- Bearing for the folding hinge of a drone arm, two to a hinge, fitted from opposite sides. 3,200 a year.
- Pivot: 5 mm ground steel screw.
- Housing: aluminium lug 22 mm wide with a 7 mm bore. A 1.5 mm slit in the middle leaves 10.25 mm of bore for each bearing.
- The lug moves between two aluminium cheeks 24 mm apart and must not rub on them.
- Load: up to 1,750 N on the pivot, shared by two, while the hinge stands still. It turns 85° by hand a few times a day.
- Outdoors, with spray mist and dust, and no regular greasing.

The load comes while nothing moves, and the motion is slow, so a plain bearing will do. Over 8 mm of length the pressure is 875 N / (5 × 8) = 22 MPa, which phosphor bronze carries. It also resists the wet better than plain steel.

I turn it from bar. The outside is 7.03 mm for a press fit, and the bore starts at 5.05 mm because pressing closes it a little. At 8 mm long it ends 2.25 mm short of the slit, so it cannot hold the slit open. A flange 10 mm across and 0.9 mm thick keeps the lug off the cheek. Two flanges make 23.8 mm in a 24 mm gap, so the arm has 0.2 mm of side play. The leading end has a 0.4 mm bevel for pressing in.

The model, in build123d:

```python
"""Hinge bush."""

from build123d import *

LEAD_IN = 0.4
PIVOT_D = 5
BUSH_D, BUSH_L, BUSH_FLANGE_D, BUSH_FLANGE_T = 7, 8, 10, 0.9
BUSH_BORE, BUSH_FIT = PIVOT_D + 0.05, BUSH_D + 0.03  # the bore closes by the interference
BUSH_PROFILE = [(BUSH_BORE / 2, BUSH_FLANGE_T), (BUSH_FLANGE_D / 2, BUSH_FLANGE_T), (BUSH_FLANGE_D / 2, 0), (BUSH_FIT / 2, 0),
                (BUSH_FIT / 2, LEAD_IN - BUSH_L), (BUSH_FIT / 2 - LEAD_IN, -BUSH_L), (BUSH_BORE / 2, -BUSH_L)]
profile = BUSH_PROFILE

with BuildPart() as part:
    with BuildSketch(Plane.XZ):
        with BuildLine():
            Polyline(profile, close=True)
        make_face()
    revolve()

result = part.part
```
